- Spine of a reception robot's torso: carries head, arms, circuit boards and shells above the turning waist.
- Datum: waist axis x = y = 0, underside z = 0, front −y.
- Foot plate below z = 0 and shoulder deck above z = 191, both with M3 screws at (±45, ±15).
- Rear shell: four bosses meet the plane y = 27.5 at x = ±34, z = 7 and 179, M3.
- Boards, back faces at y = 17.5, M2.5 at (x, z):
  - power: ±44.5; 15.5 and 56.5
  - computer: −44.5 and 4.5; 108 and 166
  - servo: 14.5 and 45.5; 122.5 and 165.5
  - audio: 14.5 and 45.5; 67.5 and 110.5
- Leads through the sides: the computer's power, video and sound plugs at x = −49, y = 14, z = 158, 143.5 and 115.5; a speaker lead on each side, near y = −4, z = 102.
- Worst load: 100 N toward +y at z = 199.
- Room at the foot: an oval of 127 × 111.
- Boards must be reachable from the front. 50 a year.

An open front and a flat back suit a folded channel. It is laser-cut from 1.5 mm 5052 aluminium, which bends cold to a 1.5 mm inside radius.

The sides reach from the back to y = −24, because depth resists the push. At the lowest side window the moment is 100 × 182 = 18,200 N·mm. Over a 43 mm arm and two 10 × 1.5 mm front strips that gives 14 MPa. Shear across the 62 mm window adds about 30 MPa. The upper side window is worse: it is 83 mm tall, so shear gives about 42 MPa there and the moment 8 MPa. Their sum, 50 MPa, is still far below the sheet's yield. The lower tabs bend where the front screws hold them, and need a test.

Each side ends in an inward tab at top and bottom. Foot and deck each screw to two tabs, with four screws, and close the channel to a box. The brake folds the tabs first, then the sides.

Clinch nuts and pressed standoffs give threads that the thin sheet cannot, so boards and deck go on from one side.

The model, in CadQuery:

```python
"""Torso frame. A channel whose deep sides end in tabs; foot and deck close it to a box.
The underside, z = 0 in the brief, lies at z = 71 here."""

import cadquery as cq

LEAD_IN = 0.5
CLEAR = {2: 2.4, 2.5: 2.9, 3: 3.4, 4: 4.5}  # ISO 273 clearance holes
COMPUTER_HOLES = [(x, y) for x in (-24.5, 24.5) for y in (-19, 39)]  # Raspberry Pi pattern, 49 x 58
HUB_TOP = 68
SHELL_MOUNTS = [(34, 78), (34, 250)]  # rear shell to frame
FRAME_T, FRAME_R, FRAME_HALF, SPINE_Y, FRAME_FRONT, FRAME_TOP = 1.5, 1.5, 54, 26, -24, 262
FRAME_FOOT_T, FRAME_CORNER, FRAME_WINDOW_R = 3, 3, 5
FRAME_BOTTOM = HUB_TOP + FRAME_FOOT_T
TAB_X, TAB_BACK, TAB_SCREWS = 39, 22, [(x, y) for x in (-45, 45) for y in (-15, 15)]  # a tab at each end of each side: two on the foot, two under the deck
SPINE_HALF, SPINE_RELIEF = 48, 4.5
SIDE_WINDOWS = [((-14, 18), (88, 150)), ((-14, 18), (162, 245))]
SPINE_WINDOWS = [((-34, 34), (92, 122)), ((-36, -4), (140, 228))]
STANDOFF_D = 4.2
COMPUTER_AT, POWER_AT, SERVO_BOARD_AT, AUDIO_AT = (-20, 198), (0, 107), (30, 215), (30, 160)
POWER_SIZE = (96, 48)
SMALL_SIZE = (38, 50)
BOARD_MARGIN = 3.5


def both(spots):
    """Each spot and its mirror image across x = 0."""
    return [(side * s[0], *s[1:]) for s in spots for side in (1, -1)]


def corners(size, margin=0):
    return [(sx * (size[0] / 2 - margin), sy * (size[1] / 2 - margin)) for sx in (-1, 1) for sy in (-1, 1)]


def shifted(spots, by):
    return [(u + by[0], v + by[1]) for u, v in spots]


def span(half, mid=0):
    return mid - half, mid + half


def block(x, y, z):
    """A box given by its three spans."""
    return (
        cq.Workplane("XY")
        .box(x[1] - x[0], y[1] - y[0], z[1] - z[0], centered=False)
        .translate((x[0], y[0], z[0]))
    )


STANDOFFS = (shifted(COMPUTER_HOLES, COMPUTER_AT) + shifted(corners(POWER_SIZE, BOARD_MARGIN), POWER_AT)
             + [spot for at in (SERVO_BOARD_AT, AUDIO_AT) for spot in shifted(corners(SMALL_SIZE, BOARD_MARGIN), at)])

back, outer = SPINE_Y + FRAME_T, FRAME_R + FRAME_T
inner_half = FRAME_HALF - FRAME_T

# sides with their tabs
depth = (FRAME_FRONT, TAB_BACK)
tabs = (
    block(span(FRAME_HALF), depth, (FRAME_BOTTOM, FRAME_TOP))
    .edges("|Y").fillet(outer)
    .cut(
        block(span(inner_half), depth, (FRAME_BOTTOM + FRAME_T, FRAME_TOP - FRAME_T))
        .edges("|Y").fillet(outer - FRAME_T)
    )
    .cut(block(span(TAB_X), depth, (FRAME_BOTTOM, FRAME_TOP)))
    .edges("|Z")
    .filter(lambda edge: abs(edge.Center().x) < TAB_X + 1)
    .fillet(FRAME_CORNER)
)

# bends and spine
height = (FRAME_BOTTOM + SPINE_RELIEF, FRAME_TOP - SPINE_RELIEF)
channel = (
    block(span(FRAME_HALF), (TAB_BACK, back), height)
    .edges("|Z and >Y").fillet(outer)
    .cut(
        block(span(inner_half), (TAB_BACK, SPINE_Y), height)
        .edges("|Z and >Y").fillet(outer - FRAME_T)
    )
)
spine = block(span(SPINE_HALF), (SPINE_Y, back), (FRAME_BOTTOM + LEAD_IN, FRAME_TOP - LEAD_IN))
frame = tabs.union(channel).union(spine)

for y, z in SIDE_WINDOWS:
    frame = frame.cut(block(span(FRAME_HALF), y, z).edges("|X").fillet(FRAME_WINDOW_R))
for x, z in SPINE_WINDOWS:
    frame = frame.cut(block(x, (SPINE_Y, back), z).edges("|Y").fillet(FRAME_WINDOW_R))

tab_holes = (
    cq.Workplane("XY", origin=(0, 0, FRAME_BOTTOM))
    .pushPoints(TAB_SCREWS)
    .circle(STANDOFF_D / 2)
    .extrude(FRAME_TOP - FRAME_BOTTOM)
)  # clinch nuts
standoff_holes = (
    cq.Workplane("XZ", origin=(0, back, 0))
    .pushPoints(STANDOFFS)
    .circle(STANDOFF_D / 2)
    .extrude(FRAME_T)
)
shell_holes = (
    cq.Workplane("XZ", origin=(0, back, 0))
    .pushPoints(both(SHELL_MOUNTS))
    .circle(CLEAR[3] / 2)
    .extrude(FRAME_T)
)

result = frame.cut(tab_holes).cut(standoff_holes).cut(shell_holes)
```
